- Upper half of the black centre panel on a robot's street side. It keeps rain and spray off the electronics.
- Datum: propeller axes and the frame's front face. Heights are above the axes; depths run toward the street (mm).
- The shell's outside passes, on the centre line, through height/depth 135/243, 210/219, 275/184, 328/144, 365/108 and 390/68. Each level is an arc that falls back 25 to 41 toward the sides, 158 to 191 from the middle.
- Yellow side blades, 3 thick, follow that surface and are bonded on top of this panel.
- The lower half, 3 thick, ends at height 110, 178 either side of the middle.
- A top cover, 3 thick, begins at depth 70 and must overlap this panel.
- Above the blades, from height 243, side covers, 3 thick, begin 168 either side of the middle and must overlap it too.
- Inside, two fans reach depth 226 up to height 123, and a converter reaches depth 194 up to height 217.
- Wind, sun, hand knocks. 30 a year.

The panel curves in two directions, which rules out bent sheet, and 30 a year rule out a mould. I print it in PA12 powder, then fill and paint it black.

The blades lie on top, so the panel's outside sits 3.15 mm inside the shell's surface: the blade's 3 mm and 0.15 mm for glue. The wall is 3 mm as well, so the lower edge meets the other half of the centre panel flush inside and out. That butt joint is narrow, but both blades are bonded across it and act as straps.

The panel is 356 mm wide and starts at height 110. Above the blades, that width puts 10 mm under each side cover. At the top it runs on to depth 62, which puts 8 mm under the top cover. Water off the cover then lands on the panel and runs down outside.

It needs no screws, ribs or bosses of its own. Glue holds it to the lower half and to the blades.

The model, in build123d:

```python
"""Crown, the upper half of the centre panel.

z is 1000 at the propeller axes; y = 0 is the frame's front face, and the street lies toward -y.
"""

import math
from functools import cache
from build123d import *

SIDES = (1, -1)  # right, left
WALL = 3  # printed covers
BOND = 0.15  # glue line
BACK_Y = 62  # the shell's flat back
SKIN = [  # z, y of the front's middle, x and y of the ridge beside the blade, x of the side, lean of the surface
    (766, -232, 182, -130, 207, -22), (800, -245, 198, -154, 224, -20), (842, -254, 207, -186, 235, -12), (898, -260, 210, -214, 239, -4),
    (970, -262, 205, -224, 241, 0), (1055, -257, 198, -217, 240, 4), (1135, -243, 191, -202, 237, 9), (1210, -219, 186, -179, 230, 17),
    (1275, -184, 184, -147, 218, 24), (1328, -144, 181, -109, 203, 32), (1365, -108, 175, -75, 189, 42), (1390, -68, 158, -43, 168, 58),
    (1402, -28, 128, -12, 138, 80),
]
BAND = (14, 15)  # the narrow band outside the ridge, in x and y
BACK_CORNER = 24
VISOR_EDGE = [(131, 770), (128, 792), (150, 850), (189, 878), (189, 960), (178, 1110)]  # the black centre cover is printed in two, visor and crown
CROWN_END_Y = -70
CROWN_LAP = 8


def sin(degrees):
    return math.sin(math.radians(degrees))


def cos(degrees):
    return math.cos(math.radians(degrees))


@cache
def skin(inset):
    """The shell's smooth body, inset below its outside."""
    with BuildPart() as body:
        for k, (z, front, ridge_x, ridge_y, side, lean) in enumerate(SKIN):
            way = inset * cos(lean)
            z -= inset * sin(lean) if k else min(inset, 1)
            side, back, corner = side - max(way, 0.6 * inset), BACK_Y - inset, BACK_CORNER - inset / 2
            band = min(1, (SKIN[k][4] - ridge_x) / 24)
            ridge = (ridge_x - 0.5 * inset, ridge_y + way * 0.9)
            foot = (ridge[0] + (BAND[0] - 0.2 * inset) * band, ridge[1] + BAND[1] * band)
            widest = (side, max(-40, (foot[1] + back - corner) / 2))
            with BuildSketch(Plane.XY.offset(z)):
                with BuildLine():
                    ThreePointArc((-ridge[0], ridge[1]), (0, front + way), ridge)
                    for s in SIDES:
                        Line((s * ridge[0], ridge[1]), (s * foot[0], foot[1]))
                        Bezier((s * foot[0], foot[1]), (s * (side - 0.15 * (side - foot[0])), foot[1] + 0.3 * (back - corner - foot[1])), (s * side, widest[1]), (s * (side - 2 * band), back - corner))
                        Bezier((s * (side - 2 * band), back - corner), (s * (side - 2 * band - 0.5), back), (s * (side - corner), back))
                    Line((corner - side, back), (side - corner, back))
                make_face()
        loft()
    return body.part


with BuildPart() as crown:
    add(skin(WALL + BOND))
    with Locations((0, CROWN_END_Y + CROWN_LAP, VISOR_EDGE[-1][1])):
        Box(2 * VISOR_EDGE[-1][0], 300, 300, align=(Align.CENTER, Align.MAX, Align.MIN), mode=Mode.INTERSECT)
    add(skin(2 * WALL + BOND), mode=Mode.SUBTRACT)

result = crown.part
```
